A fork gripper lets go of a 50 kg bag by drawing its tines out sideways. A plate on each side must hold the bag back while they leave, and keep it in place during the swing.

Heights are from the centreline of the closed tines. There are ten per side, 14.3 mm thick at 80 mm pitch, placed evenly about the middle. As they swing out through the plate's plane, their upper side rises to 26 mm. Two upright stays carry the plate, 112 mm either side of the middle, each with M6 threads at 115 and 140 mm. Bags are up to 650 mm long and 200 mm thick. The bag pushes outward with up to 350 N. No edge may cut it. 400 plates a year.

To hold the bag low down, where the tines drag on it, the plate starts 20 mm above their centreline. The tines rise past that as they leave, so the lower edge has ten slots. Each is 24 mm wide, which leaves 4.9 mm beside a tine, and 50 mm high.

The plate is 790 mm long, beyond the bag at both ends, and 135 mm high, which takes in both rows of screws.

Its ends overhang the stays by 283 mm. Spread evenly, 350 N bends it there with 18 N m. Less the slot and two screw holes, 72 mm of 6.35 mm plate remain: 37 MPa, low for 6061-T6, and a third of the weight of steel.

It is a flat laser-cut part. The edges are broken all round before painting, for the bag's sake.

The model, in build123d:

```python
"""Side plate, lying on its bag side at z = 0. y is up, and the centreline of the closed tines is at y = -675."""

from collections import namedtuple
from build123d import *

Holes = namedtuple("Holes", "kind at spots d depth through sink")  # "at" is the face that is drilled, its z out of the metal
Bearing = namedtuple("Bearing", "bore outer width")
METRIC = {3: (0.5, 3.4, 5.5, 2.5, 6.5), 4: (0.7, 4.5, 7, 3, 8), 5: (0.8, 5.5, 8.5, 4, 10), 6: (1, 6.6, 10, 5, 11), 8: (1.25, 9, 13, 6, 15),
          10: (1.5, 11, 16, 8, 18), 12: (1.75, 13.5, 18, 10, 20), 16: (2, 17.5, 24, 14, 26), 20: (2.5, 22, 30, 17, 33)}
TAP_DRILL = {3: 2.5, 4: 3.3, 5: 4.2, 6: 5, 8: 6.8, 10: 8.5, 12: 10.2, 16: 14, 20: 17.5}
WASHERS = {10: Bearing(10.5, 20, 2), 12: Bearing(13, 24, 2.5), 16: Bearing(17, 30, 3)}  # ISO 7089, 300 HV
FLIP = Rot(180, 0, 0)


def grid(xs, ys):
    return [(x, y) for x in xs for y in ys]


def both(value):
    return -value, value


def clear(at, spots, size, through, sink=0):
    return Holes("clear", at, tuple(spots), size, through, through, sink)


STAY_Y = 112
TINE_YS = [80 * (k - 4.5) for k in range(10)]
SIDE_L, SIDE_Z, SIDE_T, SIDE_SLOT = 790, (-655, -520), 6.35, (24, 50)
SIDE_HOLES = clear(FLIP, grid(both(STAY_Y), (535, 560)), 6, SIDE_T)


def spun(points):
    """A solid of revolution about z from its half section (radius, z)."""
    return Solid.revolve(Face(Wire.make_polygon([(r, 0, h) for r, h in points])), 360, Axis.Z)


def drill_size(holes):
    return TAP_DRILL[holes.d] if holes.kind == "tap" else METRIC[holes.d][1] if holes.kind in ("clear", "washer") else holes.d


def sink_size(holes):
    return WASHERS[holes.d].outer + 1 if holes.kind == "washer" else METRIC[holes.d][4]


def drill(*patterns):
    """Cuts hole patterns in the open part. Threads are plain, at the major diameter; blind ones end in the tap drill's point."""
    cutters = []
    for holes in patterns:
        r = drill_size(holes) / 2
        depth = holes.through or holes.depth + (3 * METRIC[holes.d][0] if holes.kind == "tap" else 0)
        mouth, step = (holes.d / 2, holes.depth) if holes.kind == "tap" else (sink_size(holes) / 2, holes.sink) if holes.sink else (r, depth)
        rest = [(r, -step), (r, -depth)] if step < depth else []
        cutter = spun([(0, 0), (mouth, 0), (mouth, -step), *rest, (0, -depth - (0 if holes.through else 0.6 * r))])
        cutters += [holes.at * Pos(*spot) * cutter for spot in holes.spots]
    add(cutters, mode=Mode.SUBTRACT)


with BuildPart() as plate:
    with BuildSketch():
        with Locations((0, sum(SIDE_Z) / 2)):
            RectangleRounded(SIDE_L, SIDE_Z[1] - SIDE_Z[0], 6)
        with Locations(*grid(TINE_YS, [SIDE_Z[0]])):
            SlotOverall(2 * SIDE_SLOT[1], SIDE_SLOT[0], rotation=90, mode=Mode.SUBTRACT)
    extrude(amount=SIDE_T)
    drill(SIDE_HOLES)

result = plate.part
```
